Our RF matching box draws its cooling air, 63 m³/h, through the left wall. I need that wall, 400 a year.

Datum: the case's lower front left corner, x inward, y back, z up. The case is 300 x 200 mm on this side, and 1.9 mm sheets cover all four edges of the wall. Their M3 screws arrive 7.5 mm inside the case: from above at y 32/110/160/210/260, from below at y 32/160/260, from the front at z 26/101/176, from behind at z 26/76/126/176. A partition inside has M3 threads at y 80, z 26/101/176.

The 120 mm fan is centred at (y 193, z 120), with M4 screws on a 105 mm square and a 116 mm bore. An earthed wire screen covers its inner side. An interlock switch needs M3 standoffs at (285.15,51.1) and (274.85,28.9), and a cable clip an M4 screw at (180,28).

Four neighbours screw into the edges of this wall, so it is a shallow pan: 1.9 mm 5052-H32 aluminium sheet, laser cut, with a flange bent inward on every side. The pan measures 296.2 x 196.2 mm outside, which puts its flanges directly under the 1.9 mm sheets that cover them. The flanges are 15 mm deep, so the screw line at 7.5 mm runs along their middle. Their fifteen 4.2 mm holes take clinched M3 nuts. The corners are notched so that the bends do not meet.

The inlet is a field of 224 staggered holes of 5.5 mm in front of the fan. On the same pattern, 4 mm holes would give (4/5.5)² = 53% of the area. The larger holes are acceptable because the earthed screen behind the fan also holds the RF. At least 1.5 mm of metal remains between holes.

Two more 4.2 mm holes hold the switch's standoffs. The sheet stays bare, so that all its seams conduct.

The model, in CadQuery:

```python
"""Fan panel, drawn flat from the case's lower front left corner: x here is the case's y (back), y its z (up), and z its x (inward)."""

import math

import cadquery as cq

W, H = 300, 200
T = 1.9  # all aluminium sheet, and its inside bend radius
FLANGE = 15
EDGE = 7.5  # screw lines from the case's edges
NOTCH = 2 * T + 1
PARTITION = 87.5  # its RF side
COLUMN_Z, SHORT_COLUMN_Z = range(26, 177, 50), range(26, 177, 75)
LEFT_Y = (32, 110, 160, 210, 260)
VENT_ROW = 6
CLEAR = {2.5: 2.9, 3: 3.4, 4: 4.5, 5: 5.5, 6: 6.6}
CLINCH = {3: (4.2, 6.3, 1.5), 6: (8.7, 11, 4)}  # self-clinching nuts: shank, body, height
SWITCH_Z, SWITCH_INSET = 40, 20
SWITCH_HOLES = [(-11.1, 5.15), (11.1, -5.15)]
FAN = (193, 120)
FAN_HOLES = 105
FAN_VENT = 5.5
FAN_VENT_PITCH = 7.5
FAN_VENTS = (FAN[0] - 6.75 * FAN_VENT_PITCH, FAN[1] - 7.5 * VENT_ROW, 14, 16, 0, FAN_VENT_PITCH)
FAN_CLIP = (180, 28)


def square(centre, side):
    return [(centre[0] + u * side / 2, centre[1] + v * side / 2) for v in (-1, 1) for u in (-1, 1)]


def fold(start, end, height):
    """A flange with its bend. The sheet lies left of start to end."""
    along = cq.Vector(*end, 0) - cq.Vector(*start, 0)
    inward = cq.Vector(0, 0, 1).cross(along)
    outer, inner = (2 * T - r * math.sqrt(0.5) for r in (2 * T, T))
    return (
        cq.Workplane(cq.Plane(origin=(*start, 0), xDir=inward, normal=along))
        .moveTo(NOTCH, 0)
        .lineTo(2 * T, 0)
        .threePointArc((outer, outer), (0, 2 * T))
        .lineTo(0, height)
        .lineTo(T, height)
        .lineTo(T, 2 * T)
        .threePointArc((inner, inner), (2 * T, T))
        .lineTo(NOTCH, T)
        .close()
        .extrude(along.Length)
    )


def pan(x0, y0, x1, y1, height):
    body = cq.Workplane("XY").box(x1 - x0 - 2 * NOTCH, y1 - y0 - 2 * NOTCH, T, centered=False)
    return (
        body.translate((x0 + NOTCH, y0 + NOTCH, 0))
        .union(fold((x0 + NOTCH, y0), (x1 - NOTCH, y0), height))
        .union(fold((x1, y0 + NOTCH), (x1, y1 - NOTCH), height))
        .union(fold((x1 - NOTCH, y1), (x0 + NOTCH, y1), height))
        .union(fold((x0, y1 - NOTCH), (x0, y0 + NOTCH), height))
    )


def pins(plane, points, d, depth, origin=(0, 0, 0)):
    return cq.Workplane(plane, origin=origin).pushPoints(points).circle(d / 2).extrude(depth)


def staggered(x, y, columns, rows, shifted, pitch):
    return [(x + pitch * (i + (j % 2 == shifted) / 2), y + j * VENT_ROW) for j in range(rows) for i in range(columns)]


part = pan(T, T, W - T, H - T, FLANGE)

# Screws into the partition
part = part.cut(pins("XY", [(PARTITION - EDGE, z) for z in SHORT_COLUMN_Z], CLEAR[3], T))

# Nuts in the flanges: top cover, front panel, rear panel, base
nut = CLINCH[3][0]
part = part.cut(pins("XZ", [(y, EDGE) for y in LEFT_Y], nut, 3 * T, origin=(0, H, 0)))
part = part.cut(pins("YZ", [(z, EDGE) for z in SHORT_COLUMN_Z], nut, 3 * T))
part = part.cut(pins("YZ", [(z, EDGE) for z in COLUMN_Z], nut, -3 * T, origin=(W, 0, 0)))
part = part.cut(pins("XZ", [(y, EDGE) for y in LEFT_Y[::2]], nut, -3 * T))

# Fan, switch and clip
part = part.cut(pins("XY", square(FAN, FAN_HOLES), CLEAR[4], T))
part = part.cut(pins("XY", [(W - SWITCH_INSET + v, SWITCH_Z - u) for u, v in SWITCH_HOLES], nut, T))
part = part.cut(pins("XY", [FAN_CLIP], CLEAR[4], T))
part = part.cut(pins("XY", staggered(*FAN_VENTS), FAN_VENT, T))

result = part
```
